This propeller lifts a quarter of a 2 kg drone in hover, and also drives it in cruise at about 17 m/s.

- It turns anticlockwise, seen from ahead.
- Thrust: 4.9 N in steady hover, and 9.3 N at 10,000 rpm with no more than 0.19 N m of torque.
- A metal nut runs through its centre and must never come loose from it. The nut also drives it: its shank is knurled, 7.5 mm across and 8.2 mm long, with a groove 2 mm wide and 6.7 mm across. Its head, 10 mm across, lies on the front face.
- The next rotor's axis is 278 mm away. Keep at least 30 mm between the discs.
- A fixed strut stands about 3 mm behind the plane of the hub's rear face at a radius of 114 mm, and curves forward to cross that plane at about 119 mm.
- It meets dust, stubble and 0 to 40 °C.
- 4,000 a year of this hand.

Thrust wants a large disc, and the neighbour allows 248 mm. I take 228.6 mm with a pitch of 152.4 mm, which leaves about 50 mm between discs. With a thrust coefficient of 0.10 it gives 9.3 N at 10,000 rpm.

The material is PA6-GF30, injection moulded round the nut's shank. The 15 mm hub fills the groove, so the nut can't pull out, and it fills the knurl, which takes the torque of 0.19 N m. The model shows the shank's bore smooth. There is no press fit to split the plastic.

Near the hub the blade has a neck of 9 x 3.6 mm, at a radius of 12 mm. There the 4.4 g blade pulls with about 260 N at 10,000 rpm, or 11 MPa, and thrust bends it with roughly 40 MPa more. That is about half the strength of the damp material.

Width grows to 23 mm at a radius of 46 mm and falls to 5 mm at the tip. The tips curve forward, which leaves about 6 mm to the strut at rest. The trailing edge is 0.8 mm thick so that the melt fills it.

The model, in CadQuery:

```python
"""Propeller CCW."""

import math
from itertools import accumulate
import cadquery as cq

PROP_R, PROP_PITCH = 114.3, 152.4
BLADE = [(4.5, 9, 3.8, 0), (12, 9, 3.6, 0), (20, 14, 3.3, 1), (32, 21, 3, 2.5), (46, 23, 2.6, 3), (65, 21, 2.2, 2.5), (85, 17, 1.8, 1.5),
         (104, 11, 1.4, 0.5), (112, 8, 1.3, 0), (PROP_R, 5, 1.2, 0)]
BLADE_ROOT, BLADE_CAMBER, BLADE_RAKE = 15, 0.03, 3.5
BLADE_EDGE = 0.8  # the trailing edge is as thick as the melt needs
HUB_D = 15
HUB_H = 8
SHANK_D, GROOVE_D, GROOVE_W = 7.5, 6.7, 2


def faired(rows, count):
    """Rows at even steps, on smooth curves along the given ones that never overshoot them."""
    steps = [math.hypot(b[0] - a[0], max(abs(v - u) for u, v in zip(a[1:4], b[1:4]))) for a, b in zip(rows, rows[1:])]
    rates = [[(v - u) / h for u, v in zip(a, b)] for a, b, h in zip(rows, rows[1:], steps)]
    slopes = [rates[0], *([2 * p * q / (p + q) if p * q > 0 else 0 for p, q in zip(a, b)] for a, b in zip(rates, rates[1:])), rates[-1]]
    starts, out = [0, *accumulate(steps)], []
    for i in range(count):
        s = starts[-1] * i / (count - 1)
        k = max(j for j in range(len(steps)) if starts[j] <= s)
        t, h = (s - starts[k]) / steps[k], steps[k]
        out.append([(1 + 2 * t) * (1 - t) ** 2 * a + t * (1 - t) ** 2 * h * p + t * t * (3 - 2 * t) * b + t * t * (t - 1) * h * q
                    for a, b, p, q in zip(rows[k], rows[k + 1], slopes[k], slopes[k + 1])])
    for _ in range(3):
        out[1:-1] = [[(u + 2 * v + w) / 4 for u, v, w in zip(*three)] for three in zip(out, out[1:], out[2:])]
    return out


def soft_max(a, b, blend):
    return max(a, b) + max(3 * blend - abs(a - b), 0) ** 3 / (54 * blend ** 2)


def half_thickness(along, thickness, edge):
    """A four-digit NACA section with a blunt trailing edge; along runs from 0 at the leading edge to 1."""
    shape = 5 * (0.2969 * math.sqrt(along) - 0.126 * along - 0.3516 * along ** 2 + 0.2843 * along ** 3 - 0.1036 * along ** 4)
    return shape * (thickness - 0.3 * edge) + along * edge / 2


def aerofoil(plane, lead, trail, thickness, edge, camber=0.0, slope=0.0):
    """A section in a plane; slope shears it about its middle, so that a blade leaves its mould."""
    stations = [(k / 12) ** 2 for k in range(13)]
    rise = lambda s: (lead - trail) * (4 * camber * s * (1 - s) + slope * (0.5 - s))
    points = [plane.toWorldCoords((lead + (trail - lead) * s, rise(s) + side * half_thickness(s, thickness, edge)))
              for side, run in ((1, stations[::-1]), (-1, stations[1:])) for s in run]
    return cq.Wire.assembleEdges([cq.Edge.makeSpline(points, parameters=list(range(len(points)))), cq.Edge.makeLine(points[-1], points[0])])


def blade_rows():
    """Each section's plane, leading edge, trailing edge, thickness and slope. The tip curves forward, clear of the strut, but no edge rises above the hub."""
    for r, width, thickness, lead in faired(BLADE, 36):
        slope = 1 / (2 * math.pi * r / PROP_PITCH + 6 * (BLADE_ROOT / (r + BLADE_ROOT)) ** 2)
        raked = HUB_H / 2 + BLADE_RAKE * (r / PROP_R) ** 2
        middle = raked - soft_max(raked + width * slope / 2 + 0.9 - HUB_H, 0, 0.5)
        yield cq.Plane((r, 0, middle), (0, 1, 0), (1, 0, 0)), lead + width / 2, lead - width / 2, thickness, slope


def hub_bore():
    """The hole for the spinner's shank, with a ridge that snaps into its groove."""
    shank, groove, low, high = SHANK_D / 2, GROOVE_D / 2, (HUB_H - GROOVE_W) / 2, (HUB_H + GROOVE_W) / 2
    return (
        cq.Workplane("XZ")
        .polyline([(0, -1), (shank, -1), (shank, low), (groove, low), (groove, high), (shank, high), (shank, HUB_H + 1), (0, HUB_H + 1)])
        .close()
        .revolve(360, (0, 0, 0), (0, 1, 0))
    )


hub = cq.Workplane("XY").circle(HUB_D / 2).extrude(HUB_H).rotate((0, 0, 0), (0, 0, 1), 90)
blade = cq.Workplane(obj=cq.Solid.makeLoft([aerofoil(*row, BLADE_EDGE, BLADE_CAMBER, slope) for *row, slope in blade_rows()]))

result = (
    hub
    .union(blade)
    .union(blade.rotate((0, 0, 0), (0, 0, 1), 180))
    .cut(hub_bore())
)
```
